- 4,000 needed a year.
- What it does: carries one wheel of a teaching robot that steers by skidding, mostly on hard floors and sometimes on dry soil.
- Measured from the wheel axis and the tyre's middle plane:
  - bead seats on the rim, 58 mm diameter, 4 mm wide, their outer edges 23.5 mm to each side;
  - rim flanges, 63 mm diameter, outside the seats;
  - a foam insert inside, its ball-shaped crown at 59.2 mm radius.
- Outside diameter 130 mm; width up to 80 mm.
- The beads are glued to the rim after stretching over its flanges.
- Each tyre bears 11.5 N and is dragged sideways with up to 10 N in every turn. A hard landing puts 138 N on it.

On hard floors, wear depends on how much rubber touches the ground, so the tread is made of broad blocks. They are 3.5 mm high on a casing with a 61.5 mm crown radius, which brings the outside to 130 mm.

Each of 18 pitches has a V-shaped middle block and a notched shoulder block on either side, 72 in all. The middle blocks carry the car on a flat floor. The shoulder blocks lie lower on the rounded crown and come into play on soil. The two halves are offset by half a pitch, so blocks reach the floor in turn.

Natural rubber stretches over the flanges and withstands scrubbing. It is pressed and cured round a core, in a mould that parts where the shoulder blocks are widest. The casing is 2.2 mm thick and leaves 0.1 mm over the crown of the foam, which does most of the supporting.

Beads moulded at 57.4 mm hold themselves on the 58 mm seats for gluing.

The model, in build123d:

```python
"""Block tyre."""

from math import cos, radians, sin
from build123d import *

TYRE_D = 130
RIM_R, RIM_HALF = 31.5, 25.5
FLANGE_T, SEAT_R, BEAD_W = 2, 29, 4
PITCHES = 18
TYRE_WALL, BEAD_STRETCH = 2.2, 0.3  # the beads are moulded small and grip their seats
BEAD_OUT, BEAD_IN = RIM_HALF - FLANGE_T, RIM_HALF - FLANGE_T - BEAD_W
BEAD_EDGE, BEAD_HEEL = (RIM_R + 0.1, 25.3), (33.6, 23.8)
BEAD = [BEAD_EDGE, (BEAD_EDGE[0], BEAD_OUT), (SEAT_R - BEAD_STRETCH, BEAD_OUT),
        (SEAT_R - BEAD_STRETCH, BEAD_IN), (RIM_R + 0.5, BEAD_IN), BEAD_HEEL]
CROWN_ANGLE, SIDEWALL = 20, (44, 29)
BLOCK_CROWN_R, BLOCK_TOP_R = 61.5, TYRE_D / 2
BLOCK_SHOULDER = [(BLOCK_TOP_R, 18), (57, 27), (51.5, 28.8), (49.5, 26.8)]
MIDDLE_BLOCK = [(-7.5, 3.5), (-4, 1.5), (-1.5, 7), (2, 6.5), (3.5, 0.8), (7.5, 1.2), (5.5, 10), (-3.5, 12.5)]
SHOULDER_BLOCK, SHOULDER_BLOCK_ANGLE = [(-4, 12.5), (0, 14.5), (-2.5, 19), (-1.5, 20.5), (7.5, 20.5), (5, 32), (-4, 32), (-7.5, 20)], 14.5


def polar(radius, angle, about=(0, 0)):
    return (about[0] + radius * cos(radians(angle)), about[1] + radius * sin(radians(angle)))


def crown(radius):
    """The arc across the crown, in the line being built."""
    return ThreePointArc(polar(radius, -CROWN_ANGLE), (radius, 0), polar(radius, CROWN_ANGLE))


def casing(crown_r):
    """The bare tyre, from bead to bead."""
    with BuildPart() as tyre:
        with BuildSketch(Plane.XZ):
            with BuildLine():
                for inset, end in ((0, BEAD_EDGE), (TYRE_WALL, BEAD_HEEL)):
                    across = crown(crown_r - inset)
                    with BuildLine():
                        shoulder = TangentArc(across @ 1, (SIDEWALL[0], SIDEWALL[1] - inset), tangent=across % 1)
                        TangentArc(shoulder @ 1, end, tangent=shoulder % 1)
                        mirror(about=Plane.XZ)
                for side in (1, -1):
                    Polyline([(r, side * z) for r, z in BEAD])
            make_face()
        revolve(axis=Axis.Z)
    return tyre.part


def lug(outline, top_r, shoulder, crown_r):
    """A tread block on +x: its outline, from the top of the tread down into the casing's wall, bevelled at the shoulder."""
    with BuildPart() as block:
        with BuildSketch(Plane.XZ):
            with BuildLine():
                top = CenterArc((0, 0), top_r, -2, 2 * CROWN_ANGLE)
                root = CenterArc((0, 0), crown_r - TYRE_WALL / 2, -2, CROWN_ANGLE + 2)
                side = TangentArc(root @ 1, (SIDEWALL[0], SIDEWALL[1] - TYRE_WALL / 2), tangent=root % 1)
                Line(side @ 1, top @ 1)
                Line(root @ 0, top @ 0)
            make_face()
        revolve(axis=Axis.Z)
        with BuildSketch(Plane.YZ):
            Polygon(*outline, align=None)
        extrude(amount=TYRE_D, dir=(1, 0, 0), mode=Mode.INTERSECT)
        with BuildSketch(Plane.XZ):
            Polygon((TYRE_D, -1), *shoulder, (shoulder[-1][0], -1), align=None)
        extrude(amount=TYRE_D, both=True, mode=Mode.INTERSECT)
    return block.part


middle, shoulder = (lug(outline, BLOCK_TOP_R, BLOCK_SHOULDER, BLOCK_CROWN_R) for outline in (MIDDLE_BLOCK, SHOULDER_BLOCK))
outer_row = [middle, Rot(0, 0, SHOULDER_BLOCK_ANGLE) * shoulder]
inner_row = [Rot(180, 0, 180 / PITCHES) * block for block in outer_row]
with BuildPart() as tyre:
    add(casing(BLOCK_CROWN_R))
    with PolarLocations(0, PITCHES):
        add(outer_row + inner_row)

result = tyre.part
```
